In an undriven two-wheel bogie of a camera dolly, this piece joins the two side plates below the pivot and carries the dolly's weight into them. Its datum is the centre of the pivot bush's mouth, on the face that looks up. A flanged plain bush, Ø14 outside with 11 mm of body under a Ø20 flange, is pressed in there and must stay in line with another bush above. The plates' inner faces stand 27 mm either side, and can be drilled to suit. Two Ø120 wheels turn close by, their axles 39 mm below the datum and 72 mm ahead and behind. The load is 275 N downward when the dolly rocks on two bogies. Make 60 a year for outdoor use.

The wheels set the width. A bar 32 mm wide and 12 mm high, with its lower long edges chamfered 1 mm, clears their treads by about 2.6 mm; there is little more to gain.

Strength isn't critical: 275 N in the middle of a 54 mm span gives 3.7 N m, and the 18 mm of metal beside the bush bore sees 9 MPa. The height comes from the fixings. Each end has two M6 threads, 20 mm apart, with 3 mm of metal above and below them.

Screws in clearance holes would let the two bushes drift out of line, so each end also has a reamed Ø4 hole for a dowel, midway between the screws. The dowels carry the weight too. The Ø14 bush seat is reamed right through. I mill the piece from 6061 bar and anodise it.

The part in build123d (millimetres):

```python
"""Lower bridge, drawn upside down: the face that looks up lies on z = 0, and z runs downward."""

import math
from typing import NamedTuple
from build123d import *

UP = (0, 0, 1)
DOWN = (0, 0, -1)
NORTH = (0, 1, 0)
SOUTH = (0, -1, 0)
BOTH = (-1, 1)
ON_BASE = (Align.CENTER, Align.CENTER, Align.MIN)
PITCH = {2.5: 0.45, 3: 0.5, 4: 0.7, 5: 0.8, 6: 1, 8: 1.25, 10: 1.5}  # ISO 261 coarse threads
LEAD = 0.5  # lead-in chamfer of bores and shaft ends
DOWEL_D = 4
DOWEL_IN = 7
PLATE_IN = 27
LOW_SCREWS = 20
LOW_W = 32
LOW_T = 12
BUSH_D = 14


def level(points, z):
    return [(x, y, z) for x, y in points]


def outline(points):
    """A face through the corners (x, y) or (x, y, radius)."""
    path, ends = [Vector(*p[:2]) for p in points], []
    for k, (p, at) in enumerate(zip(points, path)):
        if len(p) < 3:
            ends.append((at, None, at))
            continue
        a, b = (path[k - 1] - at).normalized(), (path[(k + 1) % len(path)] - at).normalized()
        half = math.acos(a.dot(b)) / 2
        ends.append((at + a * (p[2] / math.tan(half)), at + (a + b).normalized() * (p[2] / math.sin(half) - p[2]), at + b * (p[2] / math.tan(half))))
    return joined(ends)


def joined(ends):
    edges = []
    for (start, middle, end), after in zip(ends, ends[1:] + ends[:1]):
        if middle is not None:
            edges.append(Edge.make_three_point_arc(start, middle, end))
        if (after[0] - end).length > 1e-6:
            edges.append(Edge.make_line(end, after[0]))
    face = Face(Wire(edges))
    return face if face.normal_at().Z > 0 else -face


def half_section(points):
    """The face that is revolved about z, from (radius, z) corners."""
    return Plane.XZ * outline(points)


class Holes(NamedTuple):
    """Like holes that start at the given points and run one way."""

    kind: str
    d: float
    at: list
    way: tuple
    depth: float
    through: bool = True
    pitch: float = 0
    mouth: float = 0  # diameter of a countersink or counterbore
    step: float = 0  # depth of a counterbore

    @property
    def core(self):
        return round(self.d - self.pitch, 2)

    @property
    def drilled_to(self):
        return self.depth if self.through else self.depth + 3 * self.pitch


def reamed(d, at, way, depth):
    return Holes("ream", d, at, way, depth, mouth=d + 2 * LEAD)


def pin_seats(d, at, way, depth):
    """Blind reamed holes, 1 mm deeper than what goes into them."""
    return reamed(d, at, way, depth + 1)._replace(through=False)


def tapped(d, at, way, depth, through=False, pitch=0):
    return Holes("tap", d, at, way, depth, through, pitch or PITCH[d])


def drill(table):
    """Cuts a table of holes from the part in hand. Threads stand at their major diameter."""
    for holes in table:
        r, mouth = holes.d / 2, holes.mouth / 2
        top = [(mouth, 0), (mouth, holes.step), (r, holes.step)] if holes.step else [(mouth, 0), (r, mouth - r)] if mouth else [(r, 0)]
        end = [(0, holes.depth)] if holes.through else [(holes.core / 2, holes.depth), (holes.core / 2, holes.drilled_to), (0, holes.drilled_to + 0.3 * holes.core)]
        tool = Solid.revolve(half_section([(0, -1), (top[0][0], -1), *top, (r, holes.depth), *end]), 360, Axis.Z)
        add([Plane(at, z_dir=holes.way) * tool for at in holes.at], mode=Mode.SUBTRACT)


class Bridge(NamedTuple):
    """A bar between a bogie's plates. Its origin is the mouth of the bush, and its height runs along z."""

    width: float
    height: float
    inboard: float
    screws: float
    screw_z: float
    edge: float
    taps: tuple = ()  # places of extra M4 threads; this piece has none

    @property
    def ends(self):
        return (-PLATE_IN, NORTH), (self.inboard, SOUTH)

    @property
    def holes(self):
        table = [reamed(BUSH_D, [(0, 0, 0)], UP, self.height)]
        for y, way in self.ends:
            table += [tapped(6, [(a * self.screws / 2, y, self.screw_z) for a in BOTH], way, 13), pin_seats(DOWEL_D, [(0, y, self.screw_z)], way, DOWEL_IN)]
        return table + [tapped(4, level(self.taps, self.height), DOWN, self.height, through=True)] * bool(self.taps)


LOWER_BRIDGE = Bridge(LOW_W, LOW_T, PLATE_IN, LOW_SCREWS, LOW_T / 2, 1)
size = LOWER_BRIDGE

with BuildPart() as part:
    with Locations((0, (size.inboard - PLATE_IN) / 2)):
        Box(size.width, PLATE_IN + size.inboard, size.height, align=ON_BASE)
    chamfer(part.edges().filter_by(Axis.Y).group_by(Axis.Z)[-1], size.edge)
    drill(size.holes)

result = part.part
```
